- Hangs a small lamp or camera under the front corner of an off-road carrier and lets it be tilted.
- Datum: axis of an upright M6 threaded hole, at the flat steel face above. The screw enters from below; its head is 3.3 mm high.
- The lamp is a 42 mm cylinder looking forward, 200 g, its centre 28 mm below the datum. From 15 mm ahead of the centre it has a 44 mm square bezel, with a screw head 3 mm proud on the outboard side.
- It pivots on one M6 screw from the outboard side, into a boss whose face is 22 mm from the datum axis.
- Shaking on rubble, about 20 N; stones, mud and hosing.
- 60 a year.

Two screws at right angles ask for an angle bracket. I cut it from 3 mm stainless 304 by laser and fold it once. Tilting the lamp rubs the clamped face, and paint would wear off there; stainless needs none.

The strip is 26 mm wide, so its front edge stops 2 mm short of the bezel. The upper leg has a 6.6 mm hole on the datum axis and runs 12 mm inboard of it. The other leg drops outboard, its inner face at 22 mm, flat against the lamp's boss. A second 6.6 mm hole lies 28 mm down, and the leg ends 12 mm below it.

Height is tight over the lamp. The cylinder's top is 7 mm below the datum; sheet and screw head use 6.3. That leaves 0.7 mm, so the lamp tilts by less than 10° each way, and the upper screw must be a low button head and go in before the lamp. The fold has a 3 mm inner radius. A 12 × 5 mm slot sits above the pivot hole.

The model, in build123d:

```python
"""Lamp bracket."""

import math
from build123d import *

UP = (Align.CENTER, Align.CENTER, Align.MIN)
CUT = Mode.SUBTRACT
SHEET = 3
THICK = 8
CLEAR = {3: 3.4, 4: 4.5, 5: 5.5, 6: 6.6, 8: 9, 10: 11, 12: 13}  # clearance holes
DECK_Z = 505
TUBE_H = 50
RIM_UNDER = DECK_Z - TUBE_H
LAMP_Z = 419
LAMP_D = 42
BRACKET_W = 26
BRACKET_LINE = [(-12, -SHEET / 2), (LAMP_D / 2 + 1 + SHEET / 2, -SHEET / 2), (LAMP_D / 2 + 1 + SHEET / 2, LAMP_Z - RIM_UNDER + THICK - 12)]


def folded(line, thickness, radii):
    """The section of a folded sheet round its middle line, with the inner radius of each bend."""
    with BuildSketch() as section:
        with BuildLine():
            FilletPolyline(*line, radius=[radius + thickness / 2 for radius in radii])
            offset(amount=thickness / 2)
        make_face()
        for end, before in ((line[0], line[1]), (line[-1], line[-2])):
            way = math.degrees(math.atan2(end[1] - before[1], end[0] - before[0]))
            with Locations(Location((*end, 0), way)):
                Rectangle(thickness, 2 * thickness, align=(Align.MIN, Align.CENTER), mode=CUT)
    return section.sketch


def pins(places, d, zs, mode=Mode.ADD):
    """Upright cylinders between two heights in the open part."""
    with Locations(*[(x, y, zs[0]) for x, y in places]):
        Cylinder(d / 2, zs[1] - zs[0], align=UP, mode=mode)


def disc(d, zs, mode=Mode.ADD):
    pins([(0, 0)], d, zs, mode)


with BuildPart() as bracket:
    with BuildSketch(Plane.XZ):
        add(folded(BRACKET_LINE, SHEET, [SHEET]))
    extrude(amount=BRACKET_W / 2, both=True)
    disc(CLEAR[6], (-SHEET, 0), CUT)
    with BuildSketch(Plane.YZ.offset(BRACKET_LINE[1][0])):
        with Locations((0, BRACKET_LINE[2][1] + 12)):
            Circle(CLEAR[6] / 2)
        with Locations((0, BRACKET_LINE[2][1] + 23)):
            SlotOverall(12, 5)
    extrude(amount=SHEET, both=True, mode=CUT)

result = bracket.part
```
